- Drives a robot's base axis from a 400 W motor, through an HTD 5M belt 12 mm wide.
- The driven wheel has 32 teeth, lies 56.7 mm away and must turn 1.6 times slower. It has a flange on the side away from the motor only.
- Motor shaft Ø14 with a 5 mm key. The pinion sits from 9 to 23 mm off the motor's face; the key spans 10 to 24.
- Peak torque 3.8 N m, in both directions; up to 5,000 rpm.
- Must not creep along the shaft. The motor goes in with the pinion fitted, and the belt follows.
- Closed, dry space.
- Yearly need: 1,200.

32 / 1.6 gives 20 teeth, and a tip diameter of 30.69 mm. At 3.8 N m the belt pulls 3.8 / 0.0159 = 240 N, shared by about nine teeth in mesh. 7075 is hard enough for the grooves and light on a motor that reverses all day. The blank is turned, the grooves are milled to the 5M profile, and the keyway is broached.

The key takes the torque: 3.8 / 0.007 = 540 N on about 2 x 9 mm between its rounded ends, or 30 MPa. An M4 set screw presses on the key and stops creep. It has nearly 4 mm of thread between keyway and groove bottom.

The toothed width is 13.1 mm for the 12 mm belt. One Ø34 flange, 0.9 mm thick, stands on the motor side. With the wheel's flange on the other side the belt is held both ways, and it can still be slipped on over the open end.

The part in FreeCAD (millimetres):

```python
"""J1 pinion. Its flanged end lies on z = 0, which is 9 mm off the motor's face; z points away from the motor."""

import FreeCAD as App
import Part
from FreeCAD import Vector
from math import asin, cos, degrees, pi, radians, sin

teeth, pitch, width, bore, screw = 20, 5, 14, 14, 4
depth, root, tip, FLANK = 2.2, 1.65, 0.5, 7  # HTD 5M groove: depth, root and tip radii, and the flanks' flare
EDGE = 0.3
FLANGE_EDGE = 0.2
PULLEY_FLANGE = 0.9
KEY = 5

tip_diameter = round(teeth * pitch / pi - 1.14, 2)
flange_diameter = round(tip_diameter) + 3
keyway_top = bore / 2 + 0.4 * KEY + 0.2


def polar(r, angle, about=(0, 0)):
    return about[0] + r * cos(radians(angle)), about[1] + r * sin(radians(angle))


def groove_side():
    """One side of the groove on +x: the foot of its flank, the flank's top, the middle of the tip radius, and where that runs into the land."""
    r = tip_diameter / 2
    middle = r - depth + root
    turn = FLANK + degrees(asin((root + tip - middle * sin(radians(FLANK))) / (r - tip)))
    centre = polar(r - tip, turn)
    return [polar(root, 90 + FLANK, (middle, 0)), polar(tip, FLANK - 90, centre),
            polar(tip, (FLANK - 90 + turn) / 2, centre), polar(r, turn)]


def turned():
    r, flange, inside = tip_diameter / 2, flange_diameter / 2, bore / 2
    points = [
        (flange - FLANGE_EDGE, 0), (flange, FLANGE_EDGE),
        (flange, PULLEY_FLANGE - FLANGE_EDGE), (flange - FLANGE_EDGE, PULLEY_FLANGE),
        (r, PULLEY_FLANGE), (r, width - EDGE), (r - EDGE, width),
        (inside + EDGE, width), (inside, width - EDGE), (inside, EDGE), (inside + EDGE, 0),
    ]
    profile = Part.makePolygon([Vector(x, 0, z) for x, z in points + points[:1]])
    return Part.Face(profile).revolve(Vector(0, 0, 0), Vector(0, 0, 1), 360)


def groove():
    side = groove_side()
    foot, shoulder, bend, land = [Vector(x, y, PULLEY_FLANGE) for x, y in side]
    foot2, shoulder2, bend2, land2 = [Vector(x, -y, PULLEY_FLANGE) for x, y in side]
    bottom = Vector(tip_diameter / 2 - depth, 0, PULLEY_FLANGE)
    outer = Vector(land.x + pitch, 0, PULLEY_FLANGE)
    gap = Part.Wire([
        Part.LineSegment(foot, shoulder).toShape(),
        Part.Arc(shoulder, bend, land).toShape(),
        Part.LineSegment(land, outer).toShape(),
        Part.LineSegment(outer, land2).toShape(),
        Part.Arc(land2, bend2, shoulder2).toShape(),
        Part.LineSegment(shoulder2, foot2).toShape(),
        Part.Arc(foot2, bottom, foot).toShape(),
    ])
    return Part.Face(gap).extrude(Vector(0, 0, width))


part = turned()

# spot face and set screw
mouth = tip_diameter / 2 - depth - 0.1
floor = bore / 2 - 2
at = (width + PULLEY_FLANGE) / 2
spot_face = Part.makeCylinder((screw + 1) / 2, tip_diameter / 2 + 0.5 - mouth, Vector(mouth, 0, at), Vector(1, 0, 0))
set_screw = Part.makeCylinder(screw / 2, mouth - floor, Vector(floor, 0, at), Vector(1, 0, 0))
part = part.cut(spot_face).cut(set_screw)

gap = groove()
part = part.cut([gap.rotated(Vector(0, 0, 0), Vector(0, 0, 1), 360 * k / teeth) for k in range(teeth)])

keyway = Part.makeBox(keyway_top, KEY, width, Vector(0, -KEY / 2, 0))
part = part.cut(keyway)

result = part.removeSplitter()
Part.show(result)
```
